Design the side plate of a rowing machine's rolling seat; a pair, inner faces 100 mm apart, straddles a rail 80 mm wide and 40 mm high. From the rail's centre and the carriage's middle, two M8 roller axles lie 67 mm fore and aft and 34.5 mm up. A third lies 34.5 mm below the centre, and an M6 eye bolt draws it upward to remove play; the eye bolt's 30 mm long bracket needs a seat 30 mm above that axle. The cushion's underside is 69 mm up, with M8 threads 78 mm fore and aft and 71 mm out from the rail's centre. Rubber pads, 32 mm across, on the rail's sides at mid-height stop the carriage against this part. One plate may have to take the rower's full 1,080 N. The year's need is 40,000.

The part links a cushion above the rail to an axle below it, so it is one upright plate with a flange on top. It is 3 mm S235, blanked with all its openings; the flange is then bent outward on a brake and the plate is powder coated.

The flange brings two 9 mm holes under the cushion's threads. The upper axles get 8.2 mm round holes, which fix the rollers' height. The lower axle gets an 8.4 mm slot that reaches 2 mm below its working place, so the roller goes in loose and is then drawn up. Above the slot a window, 38 mm wide, leaves room for the eye bolt, and its sill is the bracket's seat.

Below the upper axles the plate tapers from 186 mm to about 60 mm long. The sloping edges meet the pads, at both ends of travel.

The part in FreeCAD (millimetres):

```python
"""Seat plate. x runs along the rail from the carriage's middle, y up from the rail's centre, z outward from the plate's inner face."""

import math

import FreeCAD as App
import Part
from FreeCAD import Vector

SIDES = (-1, 1)  # fore and aft
RAIL = (80, 40, 2)
SEAT_Z = 69
SEAT_HOLES = (78, 71)
SIDE_T, SIDE_Y, SIDE_HALF, SIDE_KNEE, SIDE_TOE, SIDE_FLANGE = 3, 50, 93, 23, (30, -47), 29
TREAD_D = 29
ROLLER_X = 67
ROLLER_Z = (RAIL[1] + TREAD_D) / 2
TUG_AT = 30


def outline(corners):
    """A polygon; a third number rounds that corner."""
    points = [Vector(c[0], c[1], 0) for c in corners]
    rounds = []  # start, middle and end of each corner
    for i, corner in enumerate(points):
        if len(corners[i]) < 3:
            rounds.append((corner, None, corner))
            continue
        r = corners[i][2]
        back = (points[i - 1] - corner).normalize()
        ahead = (points[(i + 1) % len(points)] - corner).normalize()
        half = back.getAngle(ahead) / 2
        reach = r / math.tan(half)
        middle = corner + (back + ahead).normalize() * (r / math.sin(half) - r)
        rounds.append((corner + back * reach, middle, corner + ahead * reach))

    edges = []
    for i, (start, middle, end) in enumerate(rounds):
        edges.append(Part.LineSegment(rounds[i - 1][2], start).toShape())
        if middle is not None:
            edges.append(Part.Arc(start, middle, end).toShape())
    return Part.Face(Part.Wire(edges))


SIDE_BEND, SILL = SEAT_Z - 2 * SIDE_T, TUG_AT - ROLLER_Z
SIDE_TAPER = [(-SIDE_HALF, SIDE_KNEE, 5), (-SIDE_TOE[0], SIDE_TOE[1] - 2, 6), (SIDE_TOE[0], SIDE_TOE[1] - 2, 6), (SIDE_HALF, SIDE_KNEE, 5)]
SIDE = [*SIDE_TAPER, (SIDE_HALF, SIDE_BEND), (-SIDE_HALF, SIDE_BEND)]
WINDOW = [
    (-19, 24, 2), (-19, SILL, 2), (-4.2, SILL, 1.5), (-4.2, -ROLLER_Z - 6, 4), (4.2, -ROLLER_Z - 6, 4), (4.2, SILL, 1.5), (19, SILL, 2), (19, 24, 2)]
SIDE_LIP = [(SIDE_HALF, 0), (SIDE_HALF, SIDE_FLANGE, 5), (-SIDE_HALF, SIDE_FLANGE, 5), (-SIDE_HALF, 0)]

thickness = Vector(0, 0, SIDE_T)
side = outline(SIDE).extrude(thickness).cut(outline(WINDOW).extrude(thickness))
for s in SIDES:
    side = side.cut(Part.makeCylinder(8.2 / 2, SIDE_T, Vector(s * ROLLER_X, ROLLER_Z, 0)))

# A bend that starts at y = SIDE_BEND, and the leaf beyond it
section = Part.Face(Part.makePolygon([
    Vector(-SIDE_HALF, SIDE_BEND, 0),
    Vector(-SIDE_HALF, SIDE_BEND, SIDE_T),
    Vector(SIDE_HALF, SIDE_BEND, SIDE_T),
    Vector(SIDE_HALF, SIDE_BEND, 0),
    Vector(-SIDE_HALF, SIDE_BEND, 0),
]))
bend = section.revolve(Vector(0, SIDE_BEND, 2 * SIDE_T), Vector(1, 0, 0), 90)

# The leaf is drawn flat, then stood up at the end of the bend
leaf = outline(SIDE_LIP).extrude(thickness)
for s in SIDES:
    leaf = leaf.cut(Part.makeCylinder(9 / 2, SIDE_T, Vector(s * SEAT_HOLES[0], SEAT_HOLES[1] - SIDE_Y - 2 * SIDE_T, 0)))
leaf.Placement = App.Placement(Vector(0, SEAT_Z, 2 * SIDE_T), App.Rotation(Vector(1, 0, 0), 90))

result = side.fuse(bend).fuse(leaf).removeSplitter()
Part.show(result)
```
